A patient tabletop floats lengthwise by hand and is held by magnet brakes underneath. The aluminium frame above them gives a magnet nothing to grip, so it needs a track that they can hold.

- Three brakes, each 50 mm across, stand in line at a 60 mm pitch. Each pulls with 500 N through a sprung pole face.
- The frame travels 1,200 mm over them. They must hold at every place, with 300 N in all.
- The track lies flush in the frame's underside. The groove will be made to suit it.
- Rubber buffers in the same line end the travel. Their faces are 1,370 mm apart and partly level with the track.
- No screw head or step may meet the pole faces.
- Saline may run down to it.
- One to a table, 60 tables a year.

The magnets sweep 1,200 + 2 × 60 + 50 = 1,370 mm. The buffers' faces stand just as far apart, so the strip is 1,368 mm long and clears each by 1 mm. At each end of travel the last magnet overhangs it by no more than that.

It is 50 mm wide, like the magnets, which makes it a stock flat. Mild steel carries flux well. At 5 mm thick it works at an estimated 1.4 T, below saturation; the holding force is still to be tested. With friction of 0.2, three brakes give 3 × 500 × 0.2 = 300 N.

The face has to stay plain, so the strip has no holes and is bonded into its groove. The magnets pull it away from the frame with 500 N over a 50 mm circle, 0.25 MPa on the bond.

Bright flat bar is straight and smooth as bought. It is only sawn to length, then zinc plated against saline.

The part in CadQuery (millimetres):

```python
"""Brake strip."""

import cadquery as cq

LONG_FLOAT = 1200
STRIP_W = 50
STRIP_T = 5
MAGNET_D = 50
LONG_BRAKES = (-120, -60, 0)
STRIP_L = LONG_FLOAT + LONG_BRAKES[-1] - LONG_BRAKES[0] + MAGNET_D - 2

result = cq.Workplane("XY").box(STRIP_L, STRIP_W, STRIP_T)
```
